We need the link between two joints of a robot arm whose axes cross at right angles: elbow pitch and forearm roll. Take the centre of the elbow's output face as datum, z outward, x towards the forearm.

**Elbow output:** a flange 65.95 across and 5 thick, with twelve M3 threads on 59 mm every 30° from x, and two 3 mm dowels standing 3 high at 15° and 195°.

**Forearm joint:** its axis lies along x at z = 33 and its mounting face at x = 37.5. It has a 31.97 mm pilot, 2 deep, and eight M3 positions on 44 mm, 45° apart, one straight up. Six take screws from behind; the two level with the axis have standing heads, 5.5 across and 3 high. Its motor, 23 mm across at most, reaches back to x = −21 and has a cable plug beside it.

The elbow gives up to 70 Nm, the roll joint 20 Nm. The bracket goes on before the forearm joint. Build rate is two a year.

With the motor lying across the elbow's axis, the bracket has to be a shell round it. It is a barrel on the elbow's output that blends into a flared mouth, milled from all sides out of 7075-T6.

The barrel is 72 outside and 67 inside. Its 3 mm floor takes the twelve M3 screws and both dowels: 70 Nm asks 70 / 0.0295 / 12 = 198 N of friction at each screw. A skirt reaches 4 mm down over the elbow's flange and centres the bracket.

The mouth ends in a 3 mm flange at x = 37.5, with the pilot bore, six 3.4 mm holes and two 5.8 mm ones. From 54 mm across there it flares by 14.5° to leave room for screw heads and motor behind a wall that measures 2 mm radially at the back and up to 3.6 mm near the flange.

The back is cut away down to 5.4 mm, so motor and plug have room there and drivers come in from behind. Two 3.2 mm holes in the roof reach the floor screws at ±30°. The one at 0° lies close behind the flange and needs a ball-end driver, through the open back.

CAD program (build123d, mm):

```python
"""Elbow bracket."""

from math import cos, radians, sin, tan
from types import SimpleNamespace as Sizes
from build123d import *

CLEAR = {1.6: 1.8, 2: 2.4, 2.5: 2.9, 3: 3.4, 4: 4.5, 5: 5.5, 6: 6.6, 8: 9}  # ISO 273 medium
HEAD = {1.6: 3, 2: 3.8, 2.5: 4.5, 3: 5.5, 4: 7, 5: 8.5, 6: 10, 8: 13}  # ISO 4762
DEEP_GROOVE = Sizes(w=5, ring_t=1.45, shield=0.3, shoulder=1)  # ball bearings 6800 and 6802
SLIP = 0.03  # taken off a pilot, or added to a dowel's free hole
LEAD = 0.4  # lead-in chamfers
CARRIER_T = 2  # flange, motor plate and pilot of the motor carrier
COUPLING = Sizes(lip=0.8, gap=0.4, tip=1.8, play=0.05)  # lip behind its bearing, air behind that, end past the wave generator
BEARING_W = 6
SEAL_SEAT = Sizes(mouth=0.3, groove=1.1, w=0.9, land=0.6)  # plain mouth and groove over the nut's diameter; the groove's width, and the land above it
CLAMP_T = 2
LINK_SCREWS, DOWEL_ANGLES = 12, (15, 195)
MOUNT_T = 3  # the flange by which a link carries a joint
TRACK_Y = 1.5  # the scale's track lies this far above the board's middle, the index track as far below
INDEX = Sizes(cube=2, x=5.2, lead=3)  # magnet; its switch from the board's middle; degrees short of the switch at the end of the range
FLAT_DEEP = 2


def joint_sizes(**given):
    j = Sizes(**given)
    j.mount = j.spline_w + CARRIER_T  # from the spline's seat back to the carrying link
    j.rim_d = j.spline_d + 3
    j.hub_z = -j.spline_w - j.hub_out  # back of the wave generator
    j.cup_stack = j.boss_t + CLAMP_T
    number, bore, outside = j.input_bearing
    j.input = Sizes(name=f"{j.name} input", number=number, d=bore, od=outside, z=j.hub_z - DEEP_GROOVE.w, nut_d=outside + 1, nut_t=j.hub_out - 0.8,
                    inner_land=bore + 2 * DEEP_GROOVE.shoulder, outer_land=outside - 2 * DEEP_GROOVE.shoulder)
    j.motor_z = j.input.z - COUPLING.lip - COUPLING.gap - CARRIER_T
    j.brake_z = j.motor_z - j.gear_l
    j.motor_end = j.brake_z - j.brake_l - j.motor_l
    j.nut_z = j.bearing_z + 2 * BEARING_W
    j.nut_d = j.bearing_od + 1
    j.shaft_top = j.nut_z + 2
    j.flange_z = j.face - j.flange_t
    j.top = j.flange_z - 0.5
    j.seal_z = j.top - SEAL_SEAT.land - SEAL_SEAT.w
    j.nut_t = j.seal_z - j.nut_z
    j.inner_land = j.bearing_d + 2 * j.ring_t  # shoulders touch one bearing ring only
    j.outer_land = j.bearing_od - 2 * j.ring_t + 0.8
    j.scale_bore = j.inner_land - 1
    j.scale_seat = j.scale_bore - 0.06
    j.scale_z = j.bell_z + INDEX.cube
    j.sensor_z = j.scale_z + j.scale_w / 2 - TRACK_Y
    j.flat = j.d / 2 - FLAT_DEEP
    j.hole_angles = [j.first_hole + 360 * k / j.spline_holes for k in range(j.spline_holes)]
    j.keeper_angles = [j.hole_angles[k] for k in j.keepers]
    j.mount_angles = [a for a in j.hole_angles if a not in j.keeper_angles]
    return j


LARGE = joint_sizes(
    name="Large", d=66, neck=2, face=40, flange_d=66, flange_t=5, link_pcd=59, link_m=3, dowel=3, floor=3, cover_t=8,
    ratio=120, spline_d=60, spline_w=6.5, step_d=48, step_l=2.5, spline_pcd=54, spline_holes=16, first_hole=18.75, keepers=(4, 5, 10, 15),  # cup set CSG-17-2A
    pitch_d=43.2, cup_l=20, boss_d=27.2, boss_t=3, cup_bore=10, cup_pcd=19, cup_m=5, pin_pcd=21.5, hub_d=18, hub_l=20.7, hub_out=6, input_bearing=(6802, 15, 24),
    bearing_d=50, bearing_od=62, ring_t=2, ball=3.2, balls=30, bearing_z=17, web_t=6, cup_room=46,
    scale_d=57.3, bell_z=8, scale_w=4, shaft_pcd=38, shaft_m=4, shaft_screws=8, recess_d=26, shaft_floor=27.5,
    pilot_d=42, can_d=28, gear_d=22, gear_l=40, gear_boss=10, gear_pcd=17, gear_shaft=4, gear_shaft_l=12,
    brake_l=5, motor_d=22, motor_l=32, encoder_l=6, rated=51, peak=70, amps=0.23)  # N m at the joint, and the current that gives the peak
SMALL = joint_sizes(
    name="Small", d=56, neck=None, face=34, flange_d=57, flange_t=4, link_pcd=51, link_m=2.5, dowel=2.5, floor=2, cover_t=4.5,
    ratio=100, spline_d=50, spline_w=6, step_d=38, step_l=2, spline_pcd=44, spline_holes=8, first_hole=0, keepers=(0, 4),  # cup set CSG-14-2A
    pitch_d=35.6, cup_l=17.5, boss_d=23, boss_t=2.4, cup_bore=11, cup_pcd=17, cup_m=4, pin_pcd=18.5, hub_d=14, hub_l=18.5, hub_out=5, input_bearing=(6800, 10, 19),
    bearing_d=40, bearing_od=50, ring_t=1.6, ball=2.6, balls=30, bearing_z=13, web_t=5.5, cup_room=38,
    scale_d=47.1, bell_z=6.2, scale_w=4, shaft_pcd=30, shaft_m=3, shaft_screws=6, recess_d=20, shaft_floor=23.5,
    pilot_d=32, can_d=23, gear_d=16, gear_l=28, gear_boss=6, gear_pcd=12, gear_shaft=3, gear_shaft_l=10,
    brake_l=0, motor_d=17, motor_l=16, encoder_l=3, rated=14, peak=20, amps=0.06)  # torques and current
SKIRT = 4  # a link reaches this far over the output flange that it sits on
BRACKET_BLEND = 5
BRACKET_WALL = 2
HEAD_ROOM = 4
KEY_HOLE = 3.2  # lets a straight driver through a bracket's roof
ELBOW_BRACKET = Sizes(on=LARGE, carries=SMALL, d=72, bore=67, mouth_d=54, flare=14.5, reach=37.5, h=33, clock=270, rim=((-37, 5), (14, 27), (21, 72)), rim_r=12)
UP, DOWN = (Align.CENTER, Align.CENTER, Align.MIN), (Align.CENTER, Align.CENTER, Align.MAX)


def ring(pcd, angles):
    """Points on a bolt circle: at the given angles, or so many evenly spaced."""
    angles = [360 * k / angles for k in range(angles)] if isinstance(angles, int) else angles
    return [(pcd / 2 * cos(radians(a)), pcd / 2 * sin(radians(a))) for a in angles]


def drilled(d, depth):
    """A flat-bottomed or through hole, down from each current location."""
    Cylinder(d / 2, depth, align=DOWN, mode=Mode.SUBTRACT)


def nearest(sketch, *points):
    return [sketch.vertices().sort_by_distance((*p, 0))[0] for p in points]


def mount_holes(j):
    """The holes of a flange that carries joint j: pilot, screws, and room for the joint's own keeper screws, which clock it."""
    drilled(j.pilot_d, MOUNT_T)
    Cone(j.pilot_d / 2, j.pilot_d / 2 + LEAD, LEAD, align=DOWN, mode=Mode.SUBTRACT)
    with Locations(*ring(j.spline_pcd, j.mount_angles)):
        drilled(CLEAR[3], MOUNT_T)
    with Locations(*ring(j.spline_pcd, j.keeper_angles)):
        drilled(HEAD[3] + 0.3, MOUNT_T)


def floor_bore(j):
    return j.link_pcd - 10


def output_seat(j):
    """The skirt's bore and the floor's holes of a link that sits on the output flange of joint j."""
    drilled(j.flange_d, SKIRT)
    with Locations((0, 0, -SKIRT)):
        Cone(j.flange_d / 2 + LEAD, j.flange_d / 2, LEAD, align=UP, mode=Mode.SUBTRACT)
    with Locations((0, 0, j.floor)):
        drilled(floor_bore(j), j.floor)
        with PolarLocations(j.link_pcd / 2, LINK_SCREWS):
            drilled(CLEAR[j.link_m], j.floor)
        with Locations(*ring(j.link_pcd, DOWEL_ANGLES)):
            drilled(j.dowel + SLIP, j.floor)


def mouth_r(b, x):
    return b.mouth_d / 2 + (b.reach - x) * tan(radians(b.flare))


def mouth_room(b):
    """Inside of a bracket's mouth, as (x, radius) from the flange back."""
    flange, heads, rim = b.reach - MOUNT_T, (b.carries.spline_pcd + HEAD[3] + 1) / 2, b.rim[2][0]
    return [(flange, heads), (flange - HEAD_ROOM, heads), (rim, mouth_r(b, rim) - BRACKET_WALL), (0, mouth_r(b, 0) - BRACKET_WALL)]


def bracket_mount(b):
    return Pos(b.reach, 0, b.h) * Rot(0, 90, 0) * Rot(0, 0, b.clock)


def roof_holes(b):
    """Over the floor screws at -30 and 30 degrees. The one at 0 lies under the mouth too, but has no hole."""
    return ring(b.on.link_pcd, (-30, 30))


b = ELBOW_BRACKET

axis, past = Axis((0, 0, b.h), (1, 0, 0)), b.reach + 2 * BRACKET_BLEND
with BuildPart() as part:
    with Locations((0, 0, b.h)):
        Cylinder(b.d / 2, b.d + 8 * BRACKET_BLEND, rotation=(0, 0, 180))
    with BuildSketch(Plane.XZ, mode=Mode.PRIVATE) as mouth:
        Polygon((0, b.h), (past, b.h), (past, b.h + mouth_r(b, past)), (0, b.h + mouth_r(b, 0)), align=None)
    revolve(mouth.sketch, axis)
    fillet(part.edges().filter_by(GeomType.BSPLINE), BRACKET_BLEND)
    split(bisect_by=Plane.XY.offset(b.h - 1), keep=Keep.BOTTOM)  # above its middle only the mouth goes on
    revolve(mouth.sketch, axis)
    with BuildSketch(Plane.XZ) as side:
        Polygon((b.rim[0][0], -SKIRT), (b.reach, -SKIRT), (b.reach, b.rim[2][1]), *b.rim[::-1], align=None)
        fillet(nearest(side, b.rim[1]), b.rim_r)
    extrude(amount=b.d, both=True, mode=Mode.INTERSECT)
    with BuildPart(mode=Mode.SUBTRACT):
        with BuildSketch(Plane.XZ):
            Polygon((0, b.h), (b.reach - MOUNT_T, b.h), *[(x, b.h + r) for x, r in mouth_room(b)], align=None)
        revolve(axis=axis)
        Cylinder(b.bore / 2, b.h, rotation=(0, 0, 180), align=UP)
        split(bisect_by=Plane.XY.offset(b.on.floor), keep=Keep.TOP)
    output_seat(b.on)
    with Locations(bracket_mount(b)):
        mount_holes(b.carries)
    with Locations((0, 0, b.h + b.d / 2)), Locations(*roof_holes(b)):
        drilled(KEY_HOLE, b.d / 2)

result = part.part
```
